This is the removable housing over the electronics of a small indoor teaching robot, made 200 times a year and pressed on the roof by a hand with 50 N. Taking y = 0 at the axle (rearward) and z = 0 at the chassis underside, it butts against a rear wall at y 16.3 that is 61 wide and 54 high with 5 mm corner chamfers, rests on a shelf at z 29.4 behind y −37.5 and on a deck at z 28 in front of that, fits over shelf lips whose outer faces are at x ±28.2, and must enclose leads that rise behind y −47. M3 screws enter from behind at x ±23.4, z 48.6 and from below at (0, −45), reaching 8 and 6 mm in; a controller's pin header, 6 x 3 mm, stands up to z 52.7 at (0, −24.6), and two 5 mm LEDs show through the roof at x ±14.4, y −8.4.

The roof decides the wall. At 2 mm it spans 57 mm, and a strip as wide as its span sees 50 x 57 / 4 / (57 x 2² / 6) = 19 MPa. PETG bears that along its layers, so the cover prints roof down. Fine 0.1 mm layers smooth the 15 mm front radius, and support holds up the start of it.

The outside repeats the rear wall's 61 x 54 mm outline and chamfers, so the two meet flush. All three screws run in brass inserts, because the cover has to come off and go back on. The rear bosses are filled into the roof's corners. The front one is a full-height column joined to the front wall.

The pin header would hit a plain roof, whose underside is at z = 52. A 9 x 7 mm pocket leaves 0.9 mm of skin and 0.4 mm of air, and a 2 mm collar round it gives back the stiffness. That air is too little for a plain 2 mm roof under the hand: with PETG at 2000 MPa the strip sinks 50 x 57³ / (48 x 2000 x 57 x 2³ / 12) = 2.5 mm, and even a square plate clamped on all four sides sinks 0.6 mm, so it would land on the pins and load the controller. A 4 mm roof would sink 0.3 mm, but its underside at z = 50 would foul the LED leads, which loop up to z = 51.3.

So a beam crosses the roof from flank to flank, close behind the pocket and clear of those leads. It is 6 mm wide and, with the roof, 8 mm deep. With 18 mm of roof as its flange it has 408 mm⁴, and sinks 50 x 57³ / (48 x 2000 x 408) = 0.24 mm. The pins stand 3.5 mm ahead of it, where the roof bridges 20 mm to the front column. A hand right over them sinks the roof 0.24 x (16.5 / 20)² + 50 x 3.5² x 16.5² / (3 x 2000 x 20 x 20 x 2³ / 12) = 0.27 mm, which the 0.4 mm of air takes. The beam's underside, at z = 46, is 0.8 mm above the controller's soldered pins. Behind the beam nothing hard stands above z = 48.1, so 2 mm of roof will do there. Printed roof down, the beam needs no support.

The part in CadQuery (millimetres):

```python
"""Cover."""

import math
import cadquery as cq

SIDES = (1, -1)  # left, right
LEAD_IN = 0.4
INSERT_D = 4
INSERT_HOLE_DEEP = 9
BOSS_D = 8
TRAY_REAR = -37.5
DECK_Z = 28
WALL = 2
REAR_Y, REAR_WALL = 18.5, 2.2
REAR_IN = REAR_Y - REAR_WALL
REAR_SCREWS = [(side * 23.4, 48.6) for side in SIDES]
POST_Y = -45
COVER_HALF, COVER_FRONT, ROOF_Z, COVER_R, COVER_CHAMFER = 30.5, -49, 54, 15, 5
LED_X, LED_Y, LED_D = 14.4, -8.4, 5
SHELF_TOP = 29.4
ROOF_POCKET, ROOF_SKIN = (9, 7), 0.9  # over the controller's programming header
PORT_Y = REAR_Y  # the controller's USB socket ends flush with the rear wall's outer face
NANO_USB_END = 24.1
NANO_Y = PORT_Y - NANO_USB_END
ICSP_Y = -19
BEAM_WIDE, BEAM_DEEP = 6, 8  # deep from the top of the roof
BEAM_Y = NANO_Y + ICSP_Y + ROOF_POCKET[1] / 2  # its front, close behind the pocket


def span(x0, x1, y0, y1, z0, z1):
    """A block between the given faces."""
    return cq.Workplane("XY", origin=(x0, y0, z0)).box(x1 - x0, y1 - y0, z1 - z0, centered=False)


def cover_solid(inset, bottom, rear):
    """The housing's outer shape, or the room inside it."""
    half, front, top = COVER_HALF - inset, COVER_FRONT + inset, ROOF_Z - inset
    return (
        cq.Workplane("YZ")
        .polyline([(front, bottom), (rear, bottom), (rear, top), (front, top)])
        .close()
        .extrude(half, both=True)
        .edges("|X and >Z and <Y")
        .fillet(COVER_R - inset)
        .faces("<X or >X")
        .edges("not (<Z or >Y)")
        .chamfer(COVER_CHAMFER - inset * (2 - math.sqrt(2)))
    )


room = cover_solid(WALL, DECK_Z, REAR_IN)
# It leaves a boss for the front screw
room = room.cut(
    cq.Workplane("XY", origin=(0, 0, DECK_Z))
    .center(0, POST_Y - BOSS_D / 2)
    .slot2D(2 * BOSS_D, BOSS_D, 90)
    .extrude(ROOF_Z)
)
# And a beam from flank to flank, which keeps a pressed roof off the header's pins
room = room.cut(span(-COVER_HALF, COVER_HALF, BEAM_Y, BEAM_Y + BEAM_WIDE, ROOF_Z - BEAM_DEEP, ROOF_Z))

cover = (
    cover_solid(0, DECK_Z, REAR_IN)
    .cut(room)
    .cut(span(-COVER_HALF, COVER_HALF, TRAY_REAR, REAR_IN, DECK_Z, SHELF_TOP))
)

# Insert bosses, filled into the corners of the roof
boss_fill = ROOF_Z - WALL - REAR_SCREWS[0][1]
bosses = (
    cq.Workplane("XZ", origin=(0, REAR_IN, 0))
    .pushPoints(REAR_SCREWS)
    .circle(BOSS_D / 2)
    .extrude(INSERT_HOLE_DEEP + WALL)
    .pushPoints([(x, z + boss_fill / 2) for x, z in REAR_SCREWS])
    .rect(BOSS_D, boss_fill)
    .extrude(INSERT_HOLE_DEEP + WALL)
)
cover = (
    cover.union(bosses)
    .copyWorkplane(cq.Workplane("ZX", origin=(0, REAR_IN, 0)))
    .pushPoints([(z, x) for x, z in REAR_SCREWS])
    .cskHole(INSERT_D, INSERT_D + 2 * LEAD_IN, 90, INSERT_HOLE_DEEP)
    .copyWorkplane(cq.Workplane("YX", origin=(0, POST_Y, DECK_Z)))
    .pushPoints([(0, 0)])
    .cskHole(INSERT_D, INSERT_D + 2 * LEAD_IN, 90, INSERT_HOLE_DEEP)
)

# Pocket for the controller's programming header, with a collar that keeps the roof stiff
header = cq.Workplane("XY", origin=(0, NANO_Y + ICSP_Y, ROOF_Z - ROOF_SKIN))
cover = cover.union(
    header.rect(ROOF_POCKET[0] + 2 * WALL, ROOF_POCKET[1] + 2 * WALL).extrude(-2 * WALL)
).cut(
    cq.Workplane("XY", origin=(0, NANO_Y + ICSP_Y, ROOF_Z - ROOF_SKIN)).rect(*ROOF_POCKET).extrude(-2 * WALL)
)

cover = (
    cover.copyWorkplane(cq.Workplane("XY", origin=(0, 0, ROOF_Z)))
    .pushPoints([(side * LED_X, LED_Y) for side in SIDES])
    .hole(LED_D + 0.2, WALL)
)

result = cover
```
